- Joins a drone's sloping landing leg to the flat underside of a frame beam.
- Datum: on the underside, at the middle of the beam's 30 mm width. The beam's long edges are rounded by 2 mm.
- M6 threads in the beam, along its length: 22 mm inboard and 38 mm outboard of the datum.
- Leg: 25 mm round tube whose axis passes the datum. Per 100 mm down it runs 31.4 mm outboard and 18.8 mm toward the craft's near end, which is on the right when one looks outboard. The tube stops 8 mm short of the datum.
- M4 threads in the tube, 26 and 42 mm from the datum along its axis, on the side facing the craft's other end.
- Hard landing: 470 N upward at the foot, which is 421 mm below the datum, 132 mm outboard and 79 mm endward.
- Wet grass, fertiliser and hosing.
- Yearly need: 800.

The leg leans two ways, so a milled part would need angled set-ups and a large billet. Investment casting gives flange and socket in one piece, and only the four screw holes are drilled.

The flange is 5 mm thick and as wide as the beam. The landing load tips it both ways. Sideways, the inboard screw pulls 470 x (132 - 46) / 68 = 590 N. Lengthwise, the beam's rounded edges leave 13 mm of the half-width to bear on, which makes both screws pull 470 x (79 - 13) / 13 = 2.4 kN, or 1.2 kN each. The worse one sees 1.8 kN, well within an M6.

The socket is 32 mm across with a 25.4 mm bore, and holds 44 mm of tube. Taken as a plain ring it bends at 470 x 154 / 1,940 mm³ = 37 MPa, low for heat-treated A356. A raised flat along one side gives the two M4 heads a square seat. The bore ends 8 mm short of the datum, so the tube has a stop.

CAD program (build123d, mm):

```python
"""Left leg mount."""

import functools
import math
from collections import namedtuple
from build123d import *

Holes = namedtuple("Holes", "points way d depth kind", defaults=["drill"])
UP = (0, 0, 1)
DOWN = (0, 0, -1)
PITCH = {3: 0.5, 4: 0.7, 5: 0.8, 6: 1.0, 8: 1.25}
CLEAR = {3: 3.4, 4: 4.5, 5: 5.5, 6: 6.6}
SINK_D = 7.4


def tan(angle):
    return math.tan(math.radians(angle))


def spot(place, *point):
    """Where a point of a placed frame lies."""
    return (place * Pos(*point)).position


def way(place, *direction):
    """Where a direction of a placed frame points."""
    return spot(place, *direction) - place.position


BEAM_Z = 461
BEAM_W = 30
BEAM_H = 55
BEAM_UNDER = BEAM_Z - BEAM_H / 2
CROSS_X = 288
JOINT_YS = (96, 156)
SKID_D = 25
SKID_Y = 250
SKID_X = 367
LEG_Y = 118
LEG_SEAT = 8
SKID_Z, LEG_TOP = SKID_D / 2, Vector(-CROSS_X, -LEG_Y, BEAM_UNDER)
LEG_FOOT = Vector(-SKID_X, -SKID_Y, SKID_Z)
LEG_WAY = (LEG_TOP - LEG_FOOT).normalized()
SOCKET_D, SOCKET_L, FLANGE_T, LEG_SCREWS = 32, 52, 5, (26, 42)
TEE_FLAT = 16.5
LEG = Plane(LEG_TOP, x_dir=Vector(0, 1, 0).cross(LEG_WAY), z_dir=LEG_WAY).location  # z up the leg, x toward the other leg
SEAT_PLANE = Plane(LEG.inverse() * Pos(LEG_TOP))  # the underside of the beam
LEG_MOUNT_HOLES = [Holes([spot(LEG.inverse(), -CROSS_X, -y, BEAM_UNDER) for y in JOINT_YS], way(LEG.inverse(), *DOWN), CLEAR[6], FLANGE_T),
                   Holes([(TEE_FLAT, 0, -z) for z in LEG_SCREWS], (-1, 0, 0), CLEAR[4], 5)]
ADD = Mode.ADD
CUT = Mode.SUBTRACT
ON_BASE = (Align.CENTER, Align.CENTER, Align.MIN)


def outline(points, plane=Plane.XY, inset=0):
    """A polygon as a sketch; a third number rounds that corner."""
    with BuildSketch() as flat:
        with BuildLine():
            Polyline(*[p[:2] for p in points], close=True)
        make_face()
        for x, y, radius in [p for p in points if len(p) > 2]:
            fillet(flat.vertices().sort_by_distance((x, y, 0))[0], radius)
        if inset:
            offset(amount=-inset)
    return plane.location * flat.face()


def oblong(x0, x1, y0, y1, radius=0):
    return [(x, y, radius) if radius else (x, y) for x, y in ((x0, y0), (x1, y0), (x1, y1), (x0, y1))]


def block(x0, x1, y0, y1, z0, z1, mode=ADD):
    with Locations(((x0 + x1) / 2, (y0 + y1) / 2, (z0 + z1) / 2)):
        Box(abs(x1 - x0), abs(y1 - y0), abs(z1 - z0), mode=mode)


def rod(points, along, d, length, mode=ADD, draft=0):
    """Round pins that stand on the points; they narrow by the draft."""
    with Locations(*[Plane(p, z_dir=along) for p in points]):
        if draft:
            Cone(d / 2, d / 2 - length * tan(draft), length, align=ON_BASE, mode=mode)
        else:
            Cylinder(d / 2, length, align=ON_BASE, mode=mode)


def pierce(*rows):
    for row in rows:
        rod(row.points, row.way, row.d, row.depth, CUT)
        if row.kind == "sunk":
            rod(row.points, row.way, SINK_D, (SINK_D - row.d) / 2 + 0.1, CUT, 45)
        if row.kind == "blind":
            rod(row.points, row.way, row.d - PITCH[row.d], row.depth + 3.5 * PITCH[row.d], CUT)


LEG_FLANGE = oblong(-BEAM_W / 2, BEAM_W / 2, LEG_Y - JOINT_YS[1] - 8, LEG_Y - JOINT_YS[0] + 8, 8)


@functools.cache
def leg_mount_casting():
    """z up the leg; the flange lies under the cross beam."""
    with BuildPart() as part:
        rod([(0, 0, -SOCKET_L)], UP, SOCKET_D, SOCKET_L + 10)
        block(0, TEE_FLAT, -4.5, 4.5, -SOCKET_L, 10)
        split(bisect_by=SEAT_PLANE, keep=Keep.BOTTOM)
        extrude(outline(LEG_FLANGE, SEAT_PLANE), FLANGE_T / LEG_WAY.Z, dir=DOWN)
        rod([(0, 0, -SOCKET_L)], UP, SKID_D + 0.4, SOCKET_L - LEG_SEAT, CUT)
    return part.part


with BuildPart() as part:
    add(leg_mount_casting())
    pierce(*LEG_MOUNT_HOLES)

result = part.part
```
